Where a robot's lead bundle leaves its last turning joint, something must grip it, so that the plugs on the circuit board below feel neither twist nor pull. That is this part.

Take the bundle's axis as the origin. The bundle is 4.8 mm thick where it is squeezed and runs square to the board. It will be held by a cable tie 2.5 mm wide. The only support is a post with an M3 thread, 24 mm to the side, whose top is 20 mm above the board. An M3 button screw goes into it. Plugs stand up to 9 mm above the board, so stay at least 10 mm clear of it.

The joint turns ±270° and the leads have slack; allow for a tug of 20 N along the bundle. The space is closed and dry, but warm. Quantity: 1,000 a year.

One post to the side and a bundle that runs past it call for a flat arm with a tab to tie to. I laser cut it from 1 mm stainless 304 and bend it once.

The arm is 16 mm wide and 23.1 mm long, with a 3.2 mm hole for the screw. A 20 N tug acts 21 mm from the edge of the screw's head: 20 × 21 / (16 × 1² / 6) = 160 MPa, below the roughly 205 MPa at which this steel yields.

The tab is bent down round a 1 mm inside radius, and its face lies 2.4 mm from the bundle's axis, right against the squeezed leads. Its neck is 4 mm wide and 2.7 mm long, so the 2.5 mm tie just fits. The head below is 7 mm wide and keeps the tie from sliding off. The tab ends 14.8 mm above the board, clear of the plugs.

CAD program (CadQuery, mm):

```python
"""End lead anchor. The bundle runs along Z; z = 0 is the top of the post, 20 mm above the board."""

import cadquery as cq

TIED = 2.4
ANCHOR_T = 1
ANCHOR_W = 16
ANCHOR_EYE = 7
TAB_NECK = (4, 2.7)
TAB_HEAD = (7, 1.5)
ANCHOR_END = TIED + 2 * ANCHOR_T  # from the bundle's middle to where a tab's bend starts
IO_CIRCLE = 24

x0, x1 = -IO_CIRCLE - ANCHOR_EYE / 2, -ANCHOR_END

plate = (
    cq.Workplane("XY")
    .center((x0 + x1) / 2, 0)
    .rect(x1 - x0, ANCHOR_W)
    .extrude(ANCHOR_T)
    .edges("|Z")
    .fillet(1)
)
eye = cq.Workplane("XY").center(-IO_CIRCLE, 0).circle(1.6).extrude(ANCHOR_T)

bend = (
    cq.Workplane("YZ", origin=(-ANCHOR_END, 0, 0))
    .moveTo(0, ANCHOR_T / 2)
    .rect(TAB_NECK[0], ANCHOR_T)
    .revolve(90, (0, -ANCHOR_T, 0), (1, -ANCHOR_T, 0))
)

steel = plate.cut(eye).union(bend)
z = -ANCHOR_T
for width, length in (TAB_NECK, TAB_HEAD):
    steel = steel.union(
        cq.Workplane("XY", origin=(-TIED - ANCHOR_T / 2, 0, z))
        .rect(ANCHOR_T, width)
        .extrude(-length)
    )
    z -= length

result = steel
```
